One small retaining disc is to do two jobs.

**Four places:** it holds ball bearings on a 30 mm pin. The inner ring ends 0.5 mm beyond the pin's end and is about 40 mm across. The disc may press on that ring only. A circlip's eyes leave a 50 mm opening round it.

**Two places:** it sits on the tail of a 30 mm lifting screw and must stop the screw from running out of its nut. It moves in a 42 mm bore. If the end switch fails, the motor pulls the disc against the nut with up to 13.7 kN.

Both shaft ends have a central M8 thread, 18 mm deep. No fastener may stand out beyond the disc. Indoors. 360 a year.

The outside diameter is settled from both sides: wide enough to catch the nut round a 30 mm screw, narrow enough for the bearing's inner ring and the 42 mm bore. That gives 40 mm.

The disc is turned from C45, 7 mm thick, with a 9 mm hole and a 90 degree countersink. The countersink leaves 2.0 mm of straight hole between it and the lead-in below, so the screw's head seats on the cone.

Against the nut, 13.7 kN on the 4.5 mm of rim inside the lead-in is 28 MPa. Shear round the screw's head is 13,700 / (π x 18 x 7) = 35 MPa. Bending loads the disc most: the nut bears at a mean radius of 17.3 mm and the screw's head at 7 mm, which puts 13,700 x (17.3 - 7) / π = 44,900 N mm across a diameter. Less the hole and the countersink, the section modulus there is 210 mm³, so the stress is 214 MPa. C45 bar yields at about 305 MPa, so the disc holds. The M8 screw is stressed higher, at 374 MPa, and needs to be class 8.8 or better.

The 0.5 mm gap at the pin's end makes the disc clamp the bearing and not the pin. The edges have a 0.5 mm lead-in.

The part in FreeCAD (millimetres):

```python
"""End cap."""

import FreeCAD as App
import Part
from FreeCAD import Vector

LEAD_IN = 0.5
BEARING_SHOULDER = 40
CAP_T = 7
BORE_D = 9
COUNTERSINK_D = 17.92  # ISO 10642 M8


def spin(profile):
    """Revolves (radius, height) points about an axis."""
    points = [Vector(r, 0, z) for r, z in profile]
    section = Part.Face(Part.makePolygon(points + points[:1]))
    return section.revolve(Vector(0, 0, 0), Vector(0, 0, 1), 360)


outer = BEARING_SHOULDER / 2
inner = BORE_D / 2
countersink = COUNTERSINK_D / 2

result = spin([
    (inner + LEAD_IN, 0),
    (outer - LEAD_IN, 0),
    (outer, LEAD_IN),
    (outer, CAP_T - LEAD_IN),
    (outer - LEAD_IN, CAP_T),
    (countersink, CAP_T),
    (inner, CAP_T - (countersink - inner)),
    (inner, LEAD_IN),
])
Part.show(result)
```
